Four 13 A sockets on a PCR cabinet's rear wall need a carrier that keeps splashes off the mains wiring behind. Datum: its centre on the wall, x right, y up. Sockets: x ±94 and ±200, y 0; each has a 50 mm nose, M3 screws at y ±30.15, and ears 67.8 mm high and 6 mm deep that lie flat behind the carrier. Their 42 mm bodies reach 26 mm behind the carrier's face, through a window in the wall 466 mm wide and 63 mm high, centred at x -7, y 0. M4 nuts: x ±94 and ±281, y ±44.5, straying up to 0.5 mm. A sponge gasket keeps it off the wall, so it needs an earth stud, at x 147, y 16.5, under a cover with M3 screws at x 128.5 and 165.5, y 19.5. Closing pieces 1.2 mm thick bring its length to 636 mm. Stay shallow, to save floor; our brake folds no upright step under 10 mm. Plugs push with 40 N. Wiped with 70% ethanol. 600 a year.

The sockets' ears need 6 mm of depth between carrier and wall, and the brake's lowest step is 10 mm. I therefore make a hat section 10 mm high, which leaves 8.8 mm inside.

It is 1.2 mm 304, which stands ethanol, laser cut and folded with four bends. The raised face is 75 mm high. Inside the bend radii that leaves 70.2 mm flat, enough for the 67.8 mm ears. Flanges 13 mm wide lie on the gasket and take the M4 heads beside the step. Their holes are 5.5 mm, because the nuts may stray.

The sheet is 633.6 mm long, so the two closing pieces bring it to 636 mm. A plug's 40 N midway between screws 187 mm apart gives 40 x 187 / 4 = 1,870 N mm, about 10 MPa across a socket's holes.

Behind the cover the face has only a 4 mm hole for the pressed-in earth stud and two 4.2 mm holes for pressed-in M3 nuts.

The part in FreeCAD (millimetres):

```python
"""Socket plate. Hat section, closed behind the port cover."""

import FreeCAD as App
import Part
from FreeCAD import Vector

SS = 1.2
CLEAR_M3 = 3.4
LOOSE_M4 = 5.5  # between bent pieces, whose holes stray by up to 0.5
CLINCH_M3 = 4.2
PLATE_L = 636
PLATE_H = 75
PLATE_FOOT = 13
PLATE_RISE = 10  # the least wall that the brake folds
PLATE_SCREWS = [(x, y) for x in (-281, -94, 94, 281) for y in (-44.5, 44.5)]
SOCKET_XS = (-200, -94, 94, 200)
SOCKET_D = 50
SOCKET_PITCH = 60.3
SOCKET_SCREWS = [(x, s * SOCKET_PITCH / 2) for x in SOCKET_XS for s in (-1, 1)]
COVER_AT = (147, 16.5)
COVER_SCREWS = [(-18.5, 3), (18.5, 3)]
PLATE_EARTH = COVER_AT  # its flush head lies under the port cover


def both(points):
    """The points, then their mirror images in reverse."""
    return points + [(-x, y) for x, y in reversed(points)]


def bends(shape, corners):
    """The lengthwise edges that run through these corners of the section."""
    middles = [Vector(0, y, z) for y, z in corners]
    return [e for e in shape.Edges if any((e.CenterOfMass - m).Length < 0.001 for m in middles)]


def holes(points, radius):
    """Cylinders that reach through the whole height of the plate."""
    return [Part.makeCylinder(radius, PLATE_RISE + 2, Vector(x, y, -1)) for x, y in points]


# Section in (y, z): the upper face of the sheet, then the lower one
near = both([(-PLATE_H / 2 - PLATE_FOOT, SS), (-PLATE_H / 2, SS), (-PLATE_H / 2, PLATE_RISE)])
far = both([(-PLATE_H / 2 - PLATE_FOOT, 0), (-PLATE_H / 2 + SS, 0), (-PLATE_H / 2 + SS, PLATE_RISE - SS)])
outline = near + far[::-1]
half_length = PLATE_L / 2 - SS
section = Part.Face(Part.makePolygon([Vector(-half_length, y, z) for y, z in outline + outline[:1]]))
plate = section.extrude(Vector(2 * half_length, 0, 0))

# Outsides of the bends, then their insides
plate = plate.makeFillet(2 * SS, bends(plate, [far[1], near[2], near[3], far[4]]))
plate = plate.makeFillet(SS, bends(plate, [near[1], far[2], far[3], near[4]]))

plate = plate.cut(
    holes(PLATE_SCREWS, LOOSE_M4 / 2)
    + holes([(x, 0) for x in SOCKET_XS], SOCKET_D / 2 + 0.25)
    + holes(SOCKET_SCREWS, CLEAR_M3 / 2)
    + holes([(COVER_AT[0] + x, COVER_AT[1] + y) for x, y in COVER_SCREWS], CLINCH_M3 / 2)
    + holes([PLATE_EARTH], 2)
)

result = plate
Part.show(result)
```
